A throwaway cleaning pen draws thread from one reel to another, and one design has to serve at both ends, so 400,000 are needed a year. Heights are from the floor on which the reel turns, in mm.
- Axle: 2.9 across at the floor, tapering half a degree a side.
- Thread: 3.2 m of 0.2 mm, arriving at height 5.15 and pulling up to 2.5 N. Both ends must hold when the thread runs out.
- Check finger: 1 high, on the floor, springing in to radius 2.55; it must let the reel turn anticlockwise, seen from above, and stop it turning back, in steps of 18 degrees.
- Drive: a pinion rests on the reel at height 6.4. Its two pawls reach out to radius 3.98 between heights 6.6 and 7.7, drive it anticlockwise and skip the other way, also in steps of 18 degrees.
- Room: walls 10.1 apart, ribs overhead at 8.3.

Three jobs share one axle, so I stack them: a check wheel at the bottom, a spool in the middle and an inward-toothed ring on top, 8.1 mm in all. It is one acetal moulding. Two split cavities form the spool.

The thread takes 3,200 x 0.031 = 100 mm³. On a 4.6 mm hub, 3.5 mm wide and about 80% filled, it builds up to 8.1 mm. Flanges of 9.6 mm leave 0.75 mm above the pack and still clear the walls. The winding room spans heights 2.1 to 5.6, which takes in the arriving thread.

Wheel and ring each have 20 teeth, 0.3 mm deep, for the 18 degree steps. The wheel is 6 mm across, so the finger stays sprung by 0.15 mm even at a tooth's root.

Two 0.8 mm eyelets in the lower flange let the thread be tied, so it can't pull off an empty hub.

CAD program (FreeCAD, mm):

```python
"""Reel. Supply and take-up reel alike: check wheel, spool, and a ratchet ring for the pinion's pawls."""

import FreeCAD as App
import Part
from FreeCAD import Vector
from math import cos, radians, sin, tan

DRAFT = 0.5
PLAY = 0.1  # a side, on what slides or turns
THIN = 0.8  # flanges
AXLE_D = 2.9
RATCHET_TEETH, RATCHET_DEPTH, WHEEL_R, RING_R = 20, 0.3, 3, 4
EYELET_D, EYELETS = 0.8, [(-0.8, 3.6), (0.8, 3.6)]
REEL_D, HUB_D, WHEEL_H, WINDING_H, RING_H = 9.6, 4.6, 1.3, 3.5, 1.7
PAWL_TIP = 108
PAWL_GAP = 8
RING_Z = WHEEL_H + WINDING_H + 2 * THIN
RATCHET_PITCH = 360 / RATCHET_TEETH


def polar(r, angle):
    return r * cos(radians(angle)), r * sin(radians(angle))


def saw_teeth(root, tip, z, start, ramp):
    """Ratchet outline: going anticlockwise from start, a step from root to tip, a ramp over that share of the pitch, a land."""
    tooth = ((root, 0), (tip, 0), (root, ramp))
    points = [
        Vector(*polar(r, start + (k + share) * RATCHET_PITCH), z) for k in range(RATCHET_TEETH) for r, share in tooth
    ]
    return Part.makePolygon(points + points[:1])


part = Part.Face(saw_teeth(WHEEL_R - RATCHET_DEPTH, WHEEL_R, 0, -90, 0.9)).extrude(Vector(0, 0, WHEEL_H))
for z, d, h in ((WHEEL_H, REEL_D, THIN), (WHEEL_H + THIN, HUB_D, WINDING_H), (RING_Z - THIN, REEL_D, THIN + RING_H)):
    part = part.fuse(Part.makeCylinder(d / 2, h, Vector(0, 0, z)))
ring = saw_teeth(RING_R, RING_R - RATCHET_DEPTH, RING_Z, PAWL_TIP + PAWL_GAP, 0.45)
part = part.cut(Part.Face(ring).extrude(Vector(0, 0, RING_H)))
bore_r = AXLE_D / 2 + PLAY
part = part.cut(Part.makeCone(bore_r, bore_r - RING_Z * tan(radians(DRAFT)), RING_Z))
# The thread is tied through two eyelets in each reel, so both ends hold when it runs out
for x, y in EYELETS:
    part = part.cut(Part.makeCylinder(EYELET_D / 2, THIN, Vector(x, y, WHEEL_H)))

result = part.removeSplitter()
Part.show(result)
```
